Twelve of these, one round each tooth, drive a ten-pole servo motor. Each should give about 5 V peak at 3,000 rpm, in a field of 1.0 T amplitude at 19.7 mm radius over a 55 mm core, with a winding factor of 0.93. It carries about 12 A at rated load. The insulated tooth is 6 mm wide; the conductor may lie between 21.8 and 32 mm from the motor's axis. The next tooth is 30° away, and a needle 2.5 mm across must still pass between finished neighbours. Both ends must stand straight up at the rear, through a board whose faces are 11 and 12.6 mm above the core. At 10,000 motors a year, 120,000 are wound.

Each turn gives 2 × 1.0 × 0.055 × 0.0197 × 314 × 0.93 = 0.63 V, so eight turns give 5.1 V. One enamelled copper wire of 1.5 mm carries 12 A at 6.8 A/mm². A needle lays it directly on the tooth, because a finished coil would not pass the narrow slot mouth.

Six turns lie side by side at 1.6 mm pitch, working outward from 22.8 mm. The last two return on top of the outermost ones, where the slot is widest. This leaves at least 2.9 mm between neighbouring coils for the 2.5 mm needle.

The end turns are half circles round the tooth, and at the rear the second layer steps over the first. Both ends run straight up to 13.6 mm above the core, 1 mm past the board, ready for soldering.

CAD program (CadQuery, mm):

```python
"""Stator coil."""

import cadquery as cq

STATOR_SHEETS, STATOR_T = 157, 0.35
STACK = STATOR_SHEETS * STATOR_T
TOOTH_W = 5.4
LINER_T = 0.25
LINER_PLAY = 0.05
WIRE_D, WIRE_PITCH, FIRST_ROW, LAYERS = 1.5, 1.6, 22.8, (6, 2)  # 8 turns
FIRST_LAYER = TOOTH_W / 2 + LINER_PLAY + LINER_T + WIRE_PITCH / 2
TURN_START, CROSSOVER_LIFT, COIL_TAIL = 0.55, 1, 13.6


def coil_legs():
    """Where each straight run of wire lies beside a tooth on the X axis: out along the first layer, back along the second."""
    rows = [FIRST_ROW + k * WIRE_PITCH for k in range(LAYERS[0])]
    first = [(x, side * FIRST_LAYER) for x in rows for side in (-1, 1)]
    return first + [(x, side * (FIRST_LAYER + WIRE_PITCH)) for x in rows[::-1][:LAYERS[1]] for side in (-1, 1)]


def coil_levels():
    """Where each straight run begins and ends along Z. At the rear the second layer steps over the first."""
    step = 2 * LAYERS[0] - 1
    lifts = [CROSSOVER_LIFT * ((k >= step) + (k > step)) for k in range(2 * sum(LAYERS) - 1)]
    return [STACK + COIL_TAIL, *[STACK + TURN_START + lift if k % 2 else -TURN_START for k, lift in enumerate(lifts)], STACK + COIL_TAIL]


legs, levels = coil_legs(), coil_levels()
path = []
for k, leg in enumerate(legs):
    end = cq.Vector(*leg, levels[k + 1])
    path.append(cq.Edge.makeLine(cq.Vector(*leg, levels[k]), end))
    if k + 1 < len(legs):
        start = cq.Vector(*legs[k + 1], levels[k + 1])
        rise = (start - end).Length / 2 * (1 if k % 2 else -1)
        path.append(cq.Edge.makeThreePointArc(end, (end + start) * 0.5 + cq.Vector(0, 0, rise), start))

result = (
    cq.Workplane("XY", origin=(*legs[0], levels[0]))
    .circle(WIRE_D / 2)
    .sweep(cq.Wire.assembleEdges(path), transition="transformed")
)
```
